Design the skin for the first section of a robot finger. It slides on from the fingertip's side and is bonded there; 800 a year.

Measure from the first joint's axis, which lies along y; the finger points down. The metal bone lies between y = 3 and 8.5. It has a 14 mm round eye at the first joint and a 7 mm wide bar down to the second joint at 42 mm. A steel link 0.9 mm thick lies beside it from y = 1.8 and swings within a width of 13.2 mm.

The fingertip shares the second knuckle: it needs everything below y = 2.9 there, up to 8.2 mm above that joint's axis. A 3 mm pin is later pressed into the bone at the second joint from the fingertip's side, and the bone has to be backed up from behind while that happens.

Fingers stand 18 mm apart. The skin carries no bearing, only grip.

The outside should look like a finger and the inside must follow a bone and a moving link, so I print it in resin as one solid piece with channels.

The section is 15.6 × 17 mm at the second joint and 2% larger near the first, which leaves at least 0.6 mm between neighbouring fingers. At the second joint the end is half round about the axis, and the skin there is cut back to y = 2.95. What remains is one half of the knuckle, and the fingertip supplies the other.

The channel for the bone has 0.05 mm of play for the adhesive and is open at the top, so the sleeve can be pushed on. Beside it a flat pocket, 13.2 mm wide, gives the link its swing. Behind the bone the wall is about 1.5 mm thick.

At the top a 15 mm scoop clears the bone's 14 mm eye. A 4 mm hole behind the second joint lets a press anvil touch the bone directly, so the pin's force never goes through the resin.

The part in build123d (millimetres):

```python
"""Finger sleeve. The skin of the first phalanx, slid over bone and link. It ends in one half of the round knuckle."""

import math
from bisect import bisect
from dataclasses import dataclass
from itertools import accumulate
from build123d import *

BOND = 0.05
CUTTER = 4.2  # inside corners of milled links
FINGER_T, FINGER_W, SKIN_Y = 15.6, 17, 1.5  # the skin at a joint, and its middle
BONE_Y, BONE_W, BONE_EYE, JOINT_GAP = (3, 8.5), 7, 14, 8.2  # the gap: from a joint's axis to the skin of the other bone
LINK_Y = 1.8
LINK_CRANK = 4.5
LINK_ANGLES = (-50, 215)
LINK_WAY = 13.2
FINGER_PIN = (3, 12, 5)
UPRIGHT = Plane((0, 0, 0), x_dir=(0, 0, 1), z_dir=(0, 1, 0))  # rows run up z; "above" is the back


def section(x, y0, y1, z0, z1, n, mid, slope, side):
    """The outline across X at x: y0 to y1 wide at height mid, z0 to z1 high. n: 2 an ellipse, 3 full, 6 nearly square; (above, below) if they differ. Both halves lean in from mid by slope, the draft."""
    y, half, edges = (y0 + y1) / 2, (y1 - y0) / 2, []
    for high, power in zip((z1 - mid, z0 - mid), n if isinstance(n, tuple) else (n, n)):
        if abs(high) < 1e-6:
            edges.append(Edge.make_line((x, y1, mid), (x, y0, mid)))
            continue
        lean = min(slope * abs(high), 0.6 * half)
        turns = [k * math.pi / 400 for k in range(401)]
        rise = [abs(math.sin(t)) ** (2 / power) if 0 < k < 400 else 0 for k, t in enumerate(turns)]
        fine = [complex(y + (half - lean * r) * math.copysign(abs(math.cos(t)) ** (2 / power), math.cos(t)), mid + high * r) for t, r in zip(turns, rise)]
        run = [0, *accumulate(abs(b - a) for a, b in zip(fine, fine[1:]))]
        spots = [(bisect(run, s := run[-1] * k / 12) - 1, s) for k in range(1, 12)]
        flat = [fine[0], *(fine[i] + (fine[i + 1] - fine[i]) * ((s - run[i]) / (run[i + 1] - run[i])) for i, s in spots), fine[-1]]
        points = [Vector(x, p.real, p.imag) for p in flat]
        ways = [Vector(0, -lean, way * high).normalized() * (run[-1] / 12) for way in (1, -1)]
        edges.append(Edge.make_spline(points, ways, parameters=list(range(13)), scale=False))
    return Wire([edges[side < 0], Edge.make_line((x, y0, mid), (x, y1, mid))] if side else edges)


def rounded(s, depth, how):
    """Rows that close the end s over depth: a "dome", a barrel about "y" or "z" (which narrows at its tip, for draft), or "flat" with an edge of that radius."""
    x, y0, y1, z0, z1, n, mid = s
    y, out = (y0 + y1) / 2, []
    for f in (0.12, 0.2, 0.3, 0.4, 0.5, 0.6, 0.7, 0.8, 0.87, 0.93, 0.97, 0.99, 1):
        fy, fz = {"dome": (f, f), "y": (1, f), "z": (f, 1 - (1 - f) ** 4 * 1.3), "flat": (1, 1)}[how]
        edge = abs(depth) * (1 - f) * (how == "flat")
        out.append((x + depth * (1 - math.sqrt(1 - f * f)), y + (y0 - y) * fy + edge, y + (y1 - y) * fy - edge, mid + (z0 - mid) * fz + edge, mid + (z1 - mid) * fz - edge, n, mid))
    return out


def even(rows):
    """Rows at even steps, on curves that pass through the given ones and never overshoot them: a loft through uneven sections bulges."""
    flat = [(*r[:5], *(r[5] if isinstance(r[5], tuple) else (r[5], r[5])), r[6]) for r in rows]
    steps = [math.hypot(b[0] - a[0], max(abs(v - u) for u, v in zip(a[1:5], b[1:5]))) for a, b in zip(flat, flat[1:])]
    rates = [[(v - u) / h for u, v in zip(a, b)] for a, b, h in zip(flat, flat[1:], steps)]
    slopes = [rates[0], *([2 * p * q / (p + q) if p * q > 0 else 0 for p, q in zip(a, b)] for a, b in zip(rates, rates[1:])), rates[-1]]
    out, count = [], min(max(round(sum(steps) / 15), 20), 40)
    for i in range(count):
        s, k = i * sum(steps) / (count - 1), 0
        while k < len(steps) - 1 and s > steps[k]:
            s, k = s - steps[k], k + 1
        t, h = s / steps[k], steps[k]
        r = [(1 + 2 * t) * (1 - t) ** 2 * a + t * (1 - t) ** 2 * h * p + t * t * (3 - 2 * t) * b + t * t * (t - 1) * h * q for a, b, p, q in zip(flat[k], flat[k + 1], slopes[k], slopes[k + 1])]
        out.append((*r[:5], (r[5], r[6]), r[7]))
    return out


def laid(rows, wall, start, end, past):
    rows = [(*r[:5], r[5] if len(r) > 5 else 2.5, r[6] if len(r) > 6 else (r[3] + r[4]) / 2) for r in rows]
    if wall:
        slope = lambda k, i: (rows[min(k + 1, len(rows) - 1)][i] - rows[max(k - 1, 0)][i]) / (rows[min(k + 1, len(rows) - 1)][0] - rows[max(k - 1, 0)][0])
        rows = [(r[0], *(r[i] + wall * math.hypot(1, slope(k, i)) * (1 if i % 2 else -1) for i in range(1, 5)), *r[5:]) for k, r in enumerate(rows)]
    for way, how in ((1, start), (-1, end)):
        first, rest = (rows[0], rows[1:]) if way > 0 else (rows[-1], rows[-2::-1])
        first = (first[0] + way * (wall if how else -past * bool(wall)), *first[1:])
        rows = ((rounded(first, way * max(how[0] - wall, 1), how[1]) if how else [first]) + rest)[::way]
    return even(rows)


def body(rows, wall=0.0, start=None, end=None, side=0, past=1.0, draft=0.0, at=UPRIGHT):
    """A smooth solid along X through rows (x, y0, y1, z0, z1, n, mid); n and mid may be left off; mid = z0 (a flat bottom) is for solid bodies with square or dome ends only.
    start, end: (depth, "dome", "y", "z" or "flat") closes that end inside the first or last x, round or with an edge radius, and the next row lies further in than depth; None cuts it square and leaves it open.
    With wall: the room inside, which runs past an open end. side: 1 or -1 gives only what lies above or below mid; a room then reaches 1 past it, so that a half shell is the one less the other. at: where X, Y and Z lie."""
    rows = [(*r[:6], r[6] - side * bool(wall)) for r in laid(rows, wall, start, end, past)]
    near = [(rows[max(k - 1, 0)], rows[min(k + 1, len(rows) - 1)]) for k in range(len(rows))]
    steep = [min(math.hypot(1, max(abs(b[1] - a[1]), abs(b[2] - a[2])) / (b[0] - a[0])), 4) for a, b in near]
    return Solid.make_loft([at * section(*r, math.tan(math.radians(draft)) * s, side) for r, s in zip(rows, steep)])


X, Y, Z = Vector(1, 0, 0), Vector(0, 1, 0), Vector(0, 0, 1)
ON_FACE = (Align.CENTER, Align.CENTER, Align.MIN)


def facing(origin, way, across):
    """A place whose z points along way, and its x along across."""
    return Plane(origin, x_dir=across, z_dir=way).location


def front(y):
    """The sketch plane (x, z) at that y; it extrudes toward the front."""
    return Plane.XZ.offset(-y)


def paddle(d, wide, reach):
    """A round end about the origin that runs out on tangents to a square end at y = reach."""
    turn = math.atan2(reach, wide / 2) - math.copysign(math.acos(d / 2 / math.hypot(wide / 2, reach)), reach)
    x, y = d / 2 * math.cos(turn), d / 2 * math.sin(turn)
    with BuildSketch() as outline:
        with BuildLine():
            Polyline((x, y), (wide / 2, reach), (-wide / 2, reach), (-x, y))
            ThreePointArc((-x, y), (0, -math.copysign(d / 2, reach)), (x, y))
        make_face()
    return outline.sketch


def inside_corners(outline):
    """The corners of a sketch that a cutter leaves round."""
    face, found = outline.sketch_local.face(), []
    for corner in face.vertices():
        at = Vector(corner)
        ways = [e.tangent_at(end) * (1 - 2 * end) for e in face.edges() for end in (0, 1) if (e.position_at(end) - at).length < 1e-4]
        if (ways[0] + ways[1]).length > 0.05 and not face.is_inside(at + (ways[0] + ways[1]).normalized() * 0.05):
            found.append(corner)
    return found


def drill(at, points, d, start, depth, mode=Mode.SUBTRACT):
    with Locations(*[at * Pos(x, y, start) for x, y in points]):
        Cylinder(d / 2, depth, align=ON_FACE, mode=mode)


CENTRE = [(0, 0)]


@dataclass(frozen=True)
class Digit:
    """A finger's or thumb's first bone, and the link that bends the second joint with the first."""
    name: str
    phalanx: float
    straight: float  # the bend of the first joint at which the second is straight
    horns: float  # how near to the first joint its skin comes

    anchor = property(lambda d: crank_pin(LINK_ANGLES[0] - d.straight))
    link = property(lambda d: (LINK_EYE - Z * d.phalanx - crank_pin(LINK_ANGLES[0])).length)


def crank_pin(angle):
    return Vector(LINK_CRANK, 0, 0).rotate(Axis.Y, -angle)


FINGER = Digit("Finger", 42, 0, 7)
LINK_EYE, ACROSS_FINGER = crank_pin(LINK_ANGLES[1]), facing((0, 0, 0), Y, X)


def bone_outline(digit, play=0):
    with BuildSketch() as outline:
        Circle(BONE_EYE / 2 + play)
        with Locations((0, -digit.phalanx)):
            add(paddle(BONE_W + 2 * play, BONE_W + 2 * play, digit.phalanx))
        fillet(inside_corners(outline), CUTTER - play)
    return outline.sketch


def digit_rows(*sizes):
    """From heights, and the share of a joint's section that the skin has there."""
    return [(z, -share * FINGER_T / 2, share * FINGER_T / 2, SKIN_Y - share * FINGER_W / 2, SKIN_Y + share * FINGER_W / 2, full, SKIN_Y) for z, share, full in sizes]


def pocket(x0, x1, y0, y1, z0, z1):
    with Locations((x0, y0, z0)):
        Box(x1 - x0, y1 - y0, z1 - z0, align=Align.MIN, mode=Mode.SUBTRACT)


digit = FINGER

joint, radius, floor = -digit.phalanx, FINGER_T / 2, BONE_Y[0] - BOND
with BuildPart() as sleeve:
    add(body(digit_rows((joint - radius, 1, 3.2), (joint + 2, 1, 3.2), (-digit.horns, 1.02, 3)), start=(radius, "z")))
    drill(ACROSS_FINGER, CENTRE, BONE_EYE + 1, -FINGER_W, 2 * FINGER_W)
    pocket(-FINGER_T, FINGER_T, -FINGER_W, floor, joint - FINGER_T, joint + JOINT_GAP)
    pocket(-LINK_WAY / 2, LINK_WAY / 2, LINK_Y - 0.4, floor, joint, 0)
    with BuildSketch(front(BONE_Y[1] + BOND)):
        add(bone_outline(digit, BOND))
    extrude(amount=BONE_Y[1] + BOND - LINK_Y, mode=Mode.SUBTRACT)
    drill(ACROSS_FINGER, [(0, digit.phalanx)], FINGER_PIN[0] + 1, 0, FINGER_W)  # for the press's anvil

result = sleeve.part
```
